Behind a traction motor sits a brake, 128 mm across, which this part encloses. From the end shield's face, the brake reaches 39 mm back and the 20 mm shaft 46 mm, with a 12 mm tail beyond. The shield has a 152 mm spigot, 2 mm long, with a 2 mm O-ring of 156 mm bore in the face round it. Four M8 screws on 180 mm from 30° go through the shield into the motor's housing. Three 10.5 mm leads come through the shield at a radius of 69.5 mm, near the top, and must bend no tighter than 31.5 mm to a gland, 36 mm square with four M3 on a 28 mm square, 30 mm back and 5 mm off centre. Outside sit an encoder with two M3 on 58 mm and a sealed cap with four M4 on 96 mm. Two M5 release screws on 62 mm at 45° must reach the brake with the cap off; brake and winding-sensor wires run into it. Dust and splashes; 200 a year.

The cover is a cup with a hollow block on top. At 200 a year it is turned and milled from 6061, then tumbled and powder coated. The bore, the seal faces and groove, the screws' seats and the threads are masked: the bore has only 0.12 mm of play on the spigot, and a coat 0.08 mm thick would take 0.16 mm.

It is 48 mm long from the shield to the cap's seat and 40 mm deep inside, with a 152 mm bore and 6.5 mm of wall. The floor is 8 mm thick and starts 1 mm behind the brake; it carries the encoder and the cap, with an O-ring groove for the cap. The cap's four M4 threads go right through the floor outside that O-ring, so their screws go in with thread locker, which keeps splashes out of the brake; it is renewed whenever the cap has been off. Two 5.5 mm holes inside the cap's seal let the release screws through, and stay covered in service.

The block rises 92 mm above the axis and is hollowed with 40 mm cuts, so the leads can bend up to the gland without a joint. These cuts reach 12 mm behind the edge of the bore, so they are made through it with a 40 mm T-slot cutter whose neck is 15 mm at most. Four lugs, 20 mm long, take the M8 screws. Two 7 mm holes and a shallow slot in the floor lead the brake's and the winding sensor's wires out to the cap. The rear part is fluted in three groups.

The model, in CadQuery:

```python
"""Brake cover. z runs back along the motor's axis from the middle of the wheel's tread, so the end shield's face lies at z = 238; seen from the back, x points right and y up."""

import math
import cadquery as cq


def polar(radius, angle):
    return radius * math.cos(math.radians(angle)), radius * math.sin(math.radians(angle))


def bolt_circle(diameter, count, first=0):
    return [polar(diameter / 2, first + k * 360 / count) for k in range(count)]


PITCH = {3: 0.5, 4: 0.7, 5: 0.8, 6: 1, 8: 1.25, 10: 1.5, 12: 1.75}
TAP_DRILL = {3: 2.5, 4: 3.3, 5: 4.2, 6: 5, 8: 6.8, 10: 8.5, 12: 10.2}
CLEARANCE = {3: 3.4, 4: 4.5, 5: 5.5, 6: 6.6, 8: 9, 10: 11, 12: 13.5}
RUN_OUT = 2.5  # pitches of drilled hole under a blind thread
THIN_CORD, THIN_GROOVE_W, THIN_GROOVE_DEEP = 2, 2.7, 1.5  # O-rings between the faces of the motor's housings
CAP_RING = 76
MOTOR_D = 165
SHIELD_BACK = 238
LUG_BACK = 258
BELL_BACK = 286
TIE_PCD = 180
TIE_FIRST = 30
LUG_W = 16
LUG_R = 98
TIE_HOLES = bolt_circle(TIE_PCD, 4, TIE_FIRST)
PAD_FROM, PAD_TO, PAD_R, MOTOR_BLEND = -15, 48, 86, 4.2
RELEASE_HOLES = bolt_circle(62, 2, 45)  # under the cap: two M5 drawn into the armature free the wheel of a dead vehicle
BRAKE_ROOM, BELL_FLOOR = 152, 278
BRAKE_ROOM_CHAMFER = 0.5
LEAD_R = 69.5
LEAD_HOLE_D = 7
LEAD_ROOM_D, LEAD_ROOMS = 40, [(63, 241, 250), (68, 250, BELL_FLOOR)]  # hollow of the block on top, in which the three motor leads bend up to the gland: height of its middle, from, to
BLOCK_TOP, BLOCK_FROM, BLOCK_TO, BLOCK_FRONT = 92, -15, 54, 247  # block on top, for the motor leads
FLUTE_D, FLUTES = 4, [polar(MOTOR_D / 2 + 0.5, side + 5 * k) for side in (154, 244, 334) for k in range(8)]
GLAND_X = 5
GLAND_AT = 268
GLAND_SQUARE = 28
GLAND_BORE = 30
GLAND_DEEP = 12
GLAND_THREAD = 5.5
GLAND_HOLES = [(x * GLAND_SQUARE / 2, y * GLAND_SQUARE / 2) for x in (-1, 1) for y in (-1, 1)]
BELL_BORE, BRAKE_LEAD_AT, ROTOR_ENCODER_HOLES = 24, polar(30, 305), bolt_circle(58, 2)
PROBE_WAY = (polar(30, 270), polar(LEAD_R, 270))
PROBE_WAY_W = 12
PROBE_WAY_DEEP = 3
CAP_HOLES = bolt_circle(96, 4, 45)


def level(z):
    return cq.Workplane("XY", origin=(0, 0, z))


def drill(body, face, points, diameter, depth):
    return body.copyWorkplane(face).pushPoints(points).circle(diameter / 2).cutBlind(-depth)


def tap(body, face, points, size, depth):
    """A blind thread, with its run-out."""
    body = drill(body, face, points, size, depth)
    return drill(body, face, points, TAP_DRILL[size], depth + RUN_OUT * PITCH[size])


def on_circle(edge, radius):
    return abs(math.hypot(edge.Center().x, edge.Center().y) - radius) < 0.01


def motor_body(z, depth):
    """The motor's round body with four tie-bolt lugs and four flat pads."""
    body = level(z).circle(MOTOR_D / 2).extrude(depth)
    lug = level(z).rect(LUG_R, LUG_W, centered=(False, True)).extrude(depth)
    pad = level(z).polyline([(PAD_FROM, 0), (PAD_TO, 0), (PAD_TO, PAD_R), (PAD_FROM, PAD_R)]).close().extrude(depth)
    for k in range(4):
        body = body.union(lug.rotate((0, 0, 0), (0, 0, 1), TIE_FIRST + 90 * k))
        body = body.union(pad.rotate((0, 0, 0), (0, 0, 1), 90 * k))
    return body.edges("|Z").filter(lambda e: on_circle(e, MOTOR_D / 2)).fillet(MOTOR_BLEND)


def bell_body(z, depth):
    """The brake cover with the block for the motor leads on top."""
    block = (
        level(z)
        .polyline([(BLOCK_FROM, 0), (BLOCK_TO, 0), (BLOCK_TO, BLOCK_TOP), (BLOCK_FROM, BLOCK_TOP)])
        .close()
        .extrude(depth)
    )
    return (
        level(z)
        .circle(MOTOR_D / 2)
        .extrude(depth)
        .union(block)
        .edges("|Z")
        .filter(lambda e: on_circle(e, MOTOR_D / 2) and e.Center().y > 50)
        .fillet(MOTOR_BLEND)
    )


# The front of the brake cover has the motor's lugs and pads
bell = bell_body(SHIELD_BACK, BELL_BACK - SHIELD_BACK).union(motor_body(SHIELD_BACK, LUG_BACK - SHIELD_BACK))

room = (
    cq.Workplane("XZ")
    .polyline([
        (0, SHIELD_BACK),
        (BRAKE_ROOM / 2 + BRAKE_ROOM_CHAMFER, SHIELD_BACK),
        (BRAKE_ROOM / 2, SHIELD_BACK + BRAKE_ROOM_CHAMFER),
        (BRAKE_ROOM / 2, BELL_FLOOR),
        (BELL_BORE / 2, BELL_FLOOR),
        (BELL_BORE / 2, BELL_BACK),
        (0, BELL_BACK),
    ])
    .close()
    .revolve(360, (0, 0, 0), (0, 1, 0))
)
bell = bell.cut(room)

step = cq.Workplane("XY", origin=(BLOCK_FROM, PAD_R, SHIELD_BACK)).box(
    BLOCK_TO - BLOCK_FROM, BLOCK_TOP - PAD_R, BLOCK_FRONT - SHIELD_BACK, centered=False
)
bell = bell.cut(step)

bell = drill(bell, level(LUG_BACK), TIE_HOLES, CLEARANCE[8], LUG_BACK - SHIELD_BACK)
bell = drill(bell, level(BELL_BACK), FLUTES, FLUTE_D, BELL_BACK - LUG_BACK)
for points, size in (([BRAKE_LEAD_AT, PROBE_WAY[0]], LEAD_HOLE_D), (RELEASE_HOLES, CLEARANCE[5]), (CAP_HOLES, 4), (ROTOR_ENCODER_HOLES, 3)):
    bell = drill(bell, level(BELL_BACK), points, size, BELL_BACK - BELL_FLOOR)

(x0, y0), (x1, y1) = PROBE_WAY
probe_way = (
    level(BELL_FLOOR)
    .center((x0 + x1) / 2, (y0 + y1) / 2)
    .slot2D(math.hypot(x1 - x0, y1 - y0) + PROBE_WAY_W, PROBE_WAY_W, 90)
    .extrude(PROBE_WAY_DEEP)
)
bell = bell.cut(probe_way)

groove = (
    level(BELL_BACK)
    .circle((CAP_RING + THIN_CORD + THIN_GROOVE_W) / 2)
    .circle((CAP_RING + THIN_CORD - THIN_GROOVE_W) / 2)
    .extrude(-THIN_GROOVE_DEEP)
)
bell = bell.cut(groove)

for y, start, end in LEAD_ROOMS:
    bell = drill(bell, level(end), [(GLAND_X, y)], LEAD_ROOM_D, end - start)

gland = cq.Workplane("ZX", origin=(GLAND_X, BLOCK_TOP, GLAND_AT))
bell = drill(bell, gland, [(0, 0)], GLAND_BORE, GLAND_DEEP)
bell = tap(bell, gland, GLAND_HOLES, 3, GLAND_THREAD)

result = bell
```
